Design the cover that closes the underside of an agricultural drone's tail, where the power board hangs, and that leads four cables out; 20,000 are needed a year. With x from the centreline to the drone's left, y rearward from midway between the front and rear rotors and the frame's flat lower rim as z = 0, the area to cover has its corners at (±146, 240), (±166, 262) and (±140, 325), out to the frame's outer edge and, at the front corners, to the edges of two floor plates, and the frame has M4 threads in its rim at (±133, 315). The cables, 5 to 6.5 mm thick, leave downward at (-90, 285), (20, 300), (70, 285) and (110, 295) in bought split bushes for a 20 mm hole and a 2.4 mm wall, and the cover faces sun, fertiliser dust and daily hosing, with no load but the pull of the cables.

Sun and water decide the material: ASA keeps its colour and toughness outdoors without paint. The cover is an injection-moulded tray, 26 mm deep, with sides that lean 5 degrees so that it leaves the mould easily.

Floor and sides are 2.4 mm thick, which is what the bushes' grooves need. Inside corners have 1.2 mm coves, and the outer bottom edge is rounded by 2 mm.

The two screws would be long if their heads sat on the bottom. I sink them in wells that reach up to 2.4 mm below the frame's rim, so an M4 x 8 screw has 5.6 mm left for the thread. Each well is tied into the outer wall, which steadies it.

Hosing will get some water past the rim, so two 3 mm drains pierce the floor near the front corners.

The part in CadQuery (millimetres):

```python
"""Tail tray. x and y are the brief's, but z is measured from the ground: the frame's rim, the brief's z = 0, lies at REAR_RIM = 508.2.
The rotors and arms serve only to find that height."""

import math
import cadquery as cq

ROTOR_Z = 642  # middle of each bell's rim
ARM_LENGTH = 640  # stop face of the hinge to the motor's axis
COVE, WELL_COVE = 1.2, 0.5  # radii of the mouldings' inside corners, and of those round a screw's head
REAR_RISE, REAR_LEAN = math.radians(1), math.radians(4)
FORK_LENGTH = 50
BELL_RIM_Z = 84
FRAME_HALF = 38
REAR_BAY = 240
REAR_TIP = 325
TAIL_SCREWS = [(s * 133, 315) for s in (-1, 1)]
SHELL = 2.4
CLEAR = {3: 3.4, 4: 4.5, 5: 5.5, 6: 6.6, 8: 8.4}
SIDES = (-1, 1)

REAR_RIM = (
    ROTOR_Z
    - (ARM_LENGTH + FORK_LENGTH) * math.sin(REAR_RISE)
    - BELL_RIM_Z * math.cos(REAR_LEAN) * math.cos(REAR_RISE)
    - FRAME_HALF
)
TAIL_Z = REAR_RIM - 26


def outline(points, r):
    return cq.Sketch().polygon([*points, points[0]]).vertices().fillet(r)


def both_sides(half):
    return [*half, *((-x, y) for x, y in reversed(half))]


def inset(points, by):
    """The corners of a counter-clockwise polygon with its sides moved inward."""
    z = cq.Vector(0, 0, 1)
    corners = []
    for a, b, c in zip([points[-1], *points], points, [*points[1:], points[0]]):
        m, n = (z.cross((cq.Vector(*q) - cq.Vector(*p)).normalized()) for p, q in ((a, b), (b, c)))
        corners.append((cq.Vector(*b) + (m + n) * (by / (1 + m.dot(n)))).toTuple()[:2])
    return corners


TAIL_WAYS, TAIL_WAY_D = [(-90, 285), (20, 300), (70, 285), (110, 295)], 20  # tracker, spreader, radar and compass cables

plan = both_sides([(146, REAR_BAY), (166, 262), (140, REAR_TIP)])
rim = cq.Workplane("XY", origin=(0, 0, REAR_RIM))
base = cq.Workplane("XY", origin=(0, 0, TAIL_Z))

# screw post, running out through the rear corner of the wall
post = (
    cq.Workplane("XY", origin=(0, 0, TAIL_Z + 1))
    .center((133 + 147) / 2, (315 + REAR_TIP + 10) / 2)
    .slot2D(math.hypot(14, 20) + 2 * 7.25, 2 * 7.25, math.degrees(math.atan2(20, 14)))
    .extrude(REAR_RIM - TAIL_Z, taper=1)
)
room = (
    rim.placeSketch(outline(inset(plan, SHELL), 6.6))
    .extrude(TAIL_Z + SHELL - REAR_RIM, taper=5)
    .cut(post)
    .cut(post.mirror("YZ"))
)
tray = (
    rim.placeSketch(outline(plan, 9))
    .extrude(TAIL_Z - REAR_RIM, taper=5)
    .faces("<Z")
    .edges()
    .fillet(2)
    .cut(room)
)

# inside corners: round the floor, and where the posts meet the walls
corners = tray.faces("|Z").faces("<Z[1]").edges().vals()
for s in SIDES:
    for x, y in [(129, 321.6), (140.8, 314)]:
        middle = (s * x, y, (TAIL_Z + SHELL + REAR_RIM) / 2)
        corners.append(tray.edges(cq.selectors.NearestToPointSelector(middle)).val())
tray = tray.newObject(corners).fillet(COVE)

wells = (
    base.pushPoints(TAIL_SCREWS)
    .circle(10 / 2)
    .extrude(REAR_RIM - SHELL - TAIL_Z, taper=1)
    .faces(">Z")
    .edges()
    .fillet(WELL_COVE)
)
screw_holes = base.pushPoints(TAIL_SCREWS).circle(CLEAR[4] / 2).extrude(REAR_RIM - TAIL_Z)
ways = base.pushPoints(TAIL_WAYS).circle(TAIL_WAY_D / 2).extrude(SHELL)
drains = base.pushPoints(both_sides([(135, REAR_BAY + 9)])).circle(3 / 2).extrude(SHELL)

result = tray.cut(wells).cut(screw_holes).cut(ways).cut(drains)
```
